Twelve equal segments, each a 55 mm long stack of these sheets, form the stator ring of a ten-pole servo motor, and each carries its own coil of 27 turns of 0.85 mm wire, wound before the ring is closed. Measured from the motor's axis, the rotor's surface is at 20.2 mm and needs a 0.5 mm gap, an aluminium housing bored 75 H7 is shrunk on outside and has to grip up to 100 °C, and moulded end caps press two 1.88 mm pegs into the stack at 34.4 mm, 3 mm either side of the tooth's middle. Each tooth carries 0.46 mWb at up to 417 Hz, neighbouring segments have to hold together until the housing is on, and 66 million sheets are needed a year.

At this number the sheet is stamped, in 0.5 mm M400-50A coated with bonding varnish, so that a baked stack needs no rivets. Thinner sheet would lose less at 417 Hz but takes more strokes for each stack.

The tooth is 6.4 mm wide, which puts 0.46 mWb / (6.4 × 55 mm) = 1.3 T in it. Its shoe widens to 8.6 mm at the gap and keeps the coil in. The yoke's inner face is flat and square to the tooth, 31.7 mm from the axis, so the wire layers lie evenly against it.

The outside radius is 37.548 mm, 0.048 more than the housing's bore. Heating to 100 °C takes about 0.035 of that, and a bore at the top of H7 takes the rest, so retaining compound goes in as well.

One end of the yoke has a round tongue of 0.9 mm radius, with its centre 0.5 mm beyond the joint. It is 1.8 mm wide but only 1.5 mm at the joint line, so it locks like a dovetail. The next segment slides on lengthwise, with 0.02 mm of play. The peg holes are 1.8 mm, for a press fit.

CAD program (build123d, mm):

```python
"""Stator lamination. One tooth with its share of the yoke; the tongue at one end slides lengthwise into the next one's groove, and holds the ring closed."""

import math
from build123d import *

def polar(r, angle):
    return r * math.cos(math.radians(angle)), r * math.sin(math.radians(angle))


def turned_by(points, angle):
    c, s = polar(1, angle)
    return [(x * c - y * s, x * s + y * c, *rest) for x, y, *rest in points]


TEETH = 12
SHEET = 0.5
TOOTH_HALF_ANGLE = 180 / TEETH
STATOR_R, STATOR_BORE_R = 37.5, 20.7
SHRINK_GRIP = 0.048
TOOTH_HALF, SHOE_HALF, SHOE_X, NECK_X, YOKE_X = 3.2, 4.3, 21.4, 22.7, 31.7
TONGUE_R, TONGUE_AT, TONGUE_OUT = 0.9, 35.2, 0.5  # its centre stands beyond the joint, so that it locks like a dovetail
PEGS = [(34.4, -3), (34.4, 3)]
PEG_D = 1.8


def outline(points, plane=Plane.XY):
    """A closed outline through (x, y) or (x, y, corner radius)."""
    if sum(a[0] * b[1] - b[0] * a[1] for a, b in zip(points, points[1:] + points[:1])) < 0:
        points = points[::-1]
    with BuildSketch() as sketch:
        Polygon(*[p[:2] for p in points], align=None)
        for x, y, *radius in points:
            if radius:
                fillet(sketch.vertices().sort_by_distance((x, y, 0))[0], radius[0])
    return plane * sketch.sketch


half = TOOTH_HALF_ANGLE
yoke_half = YOKE_X * math.tan(math.radians(half))
side = [(STATOR_BORE_R - 2, SHOE_HALF), (SHOE_X, SHOE_HALF, 0.3), (NECK_X, TOOTH_HALF, 0.5), (YOKE_X, TOOTH_HALF, 0.5), (YOKE_X, yoke_half), polar(40, half)]
with BuildPart() as part:
    with BuildSketch():
        add(outline([(x, -y, *r) for x, y, *r in side] + side[::-1]))
        Circle(STATOR_R + SHRINK_GRIP, mode=Mode.INTERSECT)
        Circle(STATOR_BORE_R, mode=Mode.SUBTRACT)
        with Locations(turned_by([(TONGUE_AT, TONGUE_OUT)], half)):
            Circle(TONGUE_R)
        with Locations(turned_by([(TONGUE_AT, TONGUE_OUT)], -half)):
            Circle(TONGUE_R + 0.02, mode=Mode.SUBTRACT)
        with Locations(PEGS):
            Circle(PEG_D / 2, mode=Mode.SUBTRACT)
    extrude(amount=SHEET)

result = part.part
```
